Design the fixed base of a drone's outrunner motor, which carries the stator and both bearings. All heights are from the top of the motor mount, which has a 22 mm centring hole and four M4 clearance holes on a 32 mm circle. A cable bush 11.8 mm across, 23 mm off the axis, stands 2.1 mm up. The stator has a 24 mm bore, and its core starts at 10.5 mm; its winding ends hang down to 7.5 mm, between 20 and 29.3 mm from the axis. Two 8 x 19 x 6 mm bearings carry the shaft; the upper one ends at 21.5 mm, where the rotor rests on it, and a circlip sits under the lower one at 0. The rotor's ring, 76 mm across, turns from 7.6 mm upward. Thrust is 68 N upward and torque 1.8 N m. Rain and spray must not collect inside. We need 1,800 a year.

Everything that matters is round and on one axis, so this is a turned piece in 6061, with the ribs and holes milled afterwards. Aluminium also leads the stator's heat down into the mount.

A 21.9 mm spigot centres it. The central tube is 23.96 mm outside for bonding the stator, which sits on a 27 mm step at 10.5 mm. Inside, the bearings press into 18.99 mm seats from either end, against a shoulder 9.5 mm long with a 16.5 mm bore. Thrust pulls the circlip and lower bearing up against that shoulder. The wall round the upper bearing is 2.5 mm.

The four M4 threads stand in a 40 mm hub, 7 mm high. Outside it the floor is only 2 mm thick. At the rim, 24 ribs of 1.6 mm rise to 7 mm, just under the turning ring, and water runs out between them. A 12.2 mm hole clears the cable bush and passes the phase leads.

The part in CadQuery (millimetres):

```python
"""Motor base."""

import math
import cadquery as cq


def sin(degrees):
    return math.sin(math.radians(degrees))


def cos(degrees):
    return math.cos(math.radians(degrees))


def polar(radius, angle, across=0):
    """The point at radius along the direction angle, moved to the left by across."""
    return radius * cos(angle) - across * sin(angle), radius * sin(angle) + across * cos(angle)


LEAD_IN = 0.5
CAN_D, FOOT_D, RIB_D, BASE_H, RIBS, RIB_T = 76, 62, 74, 7, 24, 1.6
BASE_FLOOR, BASE_HUB_D, RIB_IN_R = 2, 40, 29.5
MOTOR_SCREWS = [polar(16, angle) for angle in range(45, 360, 90)]  # four M4 on 32
LEAD_X = -23
BARB_ROOM = 12.2
BASE_SEAT, BASE_SPIGOT = 22, 1.5  # the base is centred in the mount's roof
BEARING, BEARING_SEAT = (8, 19, 6), 18.99  # 698, pressed into an M7 seat with retaining compound, which keeps a warm ring from creeping
LEDGE_D, LEDGE_L = 16.5, 9.5  # the shoulder between the two outer rings holds the rotor both ways
BEARING_Z = (0, BEARING[2] + LEDGE_L)
BELL_Z = BEARING_Z[1] + BEARING[2]
STATOR_BORE = 24
STATOR_Z = 10.5
STATOR_SEAT = 27


def steps(*rings):
    """Half the section of a turned piece, from corners (diameter, z)."""
    return cq.Workplane("XZ").polyline([(d / 2, z) for d, z in rings]).close()


BASE_TOP = BELL_Z
BASE_PROFILE = [(FOOT_D, 0), (RIB_D, BASE_H - 0.5), (RIB_D, BASE_H), (STATOR_SEAT, BASE_H), (STATOR_SEAT, STATOR_Z), (STATOR_BORE - 0.04, STATOR_Z),
                (STATOR_BORE - 0.04, BASE_TOP - LEAD_IN), (STATOR_BORE - 0.04 - 2 * LEAD_IN, BASE_TOP)]
UPPER_SEAT = [(BEARING[1] + 0.6, BASE_TOP), (BEARING_SEAT, BASE_TOP - 0.3), (BEARING_SEAT, BEARING_Z[1]), (LEDGE_D, BEARING_Z[1])]
LOWER_SEAT = [(BEARING[1] + 0.6, -BASE_SPIGOT), (BEARING_SEAT, 0.3 - BASE_SPIGOT), (BEARING_SEAT, BEARING[2]), (LEDGE_D, BEARING[2])]
BASE_FOOT = [(BASE_SEAT - 0.7, -BASE_SPIGOT), (BASE_SEAT - 0.1, 0.3 - BASE_SPIGOT), (BASE_SEAT - 0.1, 0)]

ribs = (
    cq.Workplane("XY", origin=(0, 0, BASE_FLOOR))
    .polarArray(RIB_IN_R + 5, 0, 360, RIBS)
    .slot2D(10, RIB_T)
    .extrude(BASE_H - BASE_FLOOR)
)
channels = (
    cq.Workplane("XY", origin=(0, 0, BASE_FLOOR))
    .circle(CAN_D)
    .circle(BASE_HUB_D / 2)
    .extrude(BASE_H - BASE_FLOOR)
    .cut(ribs)
)

base = (
    steps(*BASE_FOOT, *BASE_PROFILE, *UPPER_SEAT, *LOWER_SEAT[::-1])
    .revolve(360, (0, 0, 0), (0, 1, 0))
    .cut(channels)
    .copyWorkplane(cq.Workplane("XY", origin=(0, 0, BASE_TOP)))
    .pushPoints(MOTOR_SCREWS)
    .hole(4)
    .pushPoints([(LEAD_X, 0)])
    .hole(BARB_ROOM)
)

result = base
```
